- Lines the mouth of a hollow steel axle where a 3 mm vacuum tube and a 2 mm sensor lead bend out of it and twist as the joint turns.
- Axle: bore 12 mm; in some axles it narrows to 8.5 mm at 4.5 mm below the end face.
- Some of the axle ends carry an M17 x 1 thread. Its nut must go on and off with this piece in place.
- The lead's connector, 4 x 2.8 mm in section, is threaded through before the tube.
- Load: only the leads' side pressure.
- Cleanroom: no sharp edge and no grease.
- 750 a year.

Steel edges would chafe leads that move at every stroke, so the mouth gets a soft, slippery lining. Acetal needs no grease, and the piece is small and round enough to turn from rod.

The shank is 12.06 mm across and 4.5 mm long. It presses into the 12 mm bore and ends at the step where there is one. A 1 mm flange stops it on the end face and covers the axle's inner edge. At 15.5 mm the flange is smaller than the core of an M17 x 1 nut, so the nut passes over it.

The bore is 7.5 mm. The connector's diagonal is 4.9 mm, and tube and lead side by side take 5 mm, so all pass. From there the mouth flares to 12 mm over 4.5 mm of height, with its rim broken by a 0.8 mm chamfer. The leads bend over plastic all the way out.

The bore's inner end has a 0.4 mm radius. A square edge there would stand 0.5 mm into an 8.5 mm axle bore and 2.25 mm into a 12 mm one, and the twisting leads would rub on it. The radius opens the end to 8.3 mm, which still covers the steel edge of the 8.5 mm bore.

The part in FreeCAD (millimetres):

```python
"""Lead bush. Bell-mouthed, so that the leads touch no steel edge; the ring nuts pass over its flange."""

import FreeCAD as App
import Part
from FreeCAD import Vector

LEAD_IN = 0.5  # chamfer on seats and spigots
POST_BORE = 12
BUSH_L, BUSH_BORE, BUSH_MOUTH, BUSH_FLANGE_D, BUSH_FLANGE_T, BUSH_TIGHT = 4.5, 7.5, 12, 15.5, 1, 0.06  # wherever the leads turn in an axle's mouth
BUSH_END_R = 0.4  # rounds the bore's inner end, where the leads twist


def turned(outline):
    """The half section of a round piece, from (diameter, z) corners; a third figure chamfers that corner."""
    corners = []
    for before, here, after in zip([outline[-1], *outline], outline, [*outline[1:], outline[0]]):
        point = Vector(here[0] / 2, 0, here[1])
        if len(here) == 3:
            corners += [point + (Vector(other[0] / 2, 0, other[1]) - point).normalize() * here[2] for other in (before, after)]
        else:
            corners.append(point)
    return corners


LEAD_BUSH = [(BUSH_BORE, -BUSH_L), (POST_BORE + BUSH_TIGHT, -BUSH_L, LEAD_IN), (POST_BORE + BUSH_TIGHT, 0), (BUSH_FLANGE_D, 0),
             (BUSH_FLANGE_D, BUSH_FLANGE_T, 0.3), (BUSH_MOUTH, BUSH_FLANGE_T, 0.8), (BUSH_BORE, 1 - BUSH_L)]

corners = turned(LEAD_BUSH)
profile = Part.Face(Part.makePolygon(corners + corners[:1]))
piece = profile.revolve(Vector(0, 0, 0), Vector(0, 0, 1), 360)

bore_end = [e for e in piece.Edges
            if isinstance(e.Curve, Part.Circle)
            and abs(e.Curve.Center.z + BUSH_L) < 1e-4
            and abs(e.Curve.Radius - BUSH_BORE / 2) < 1e-4]
result = piece.makeFillet(BUSH_END_R, bore_end)
Part.show(result)
```
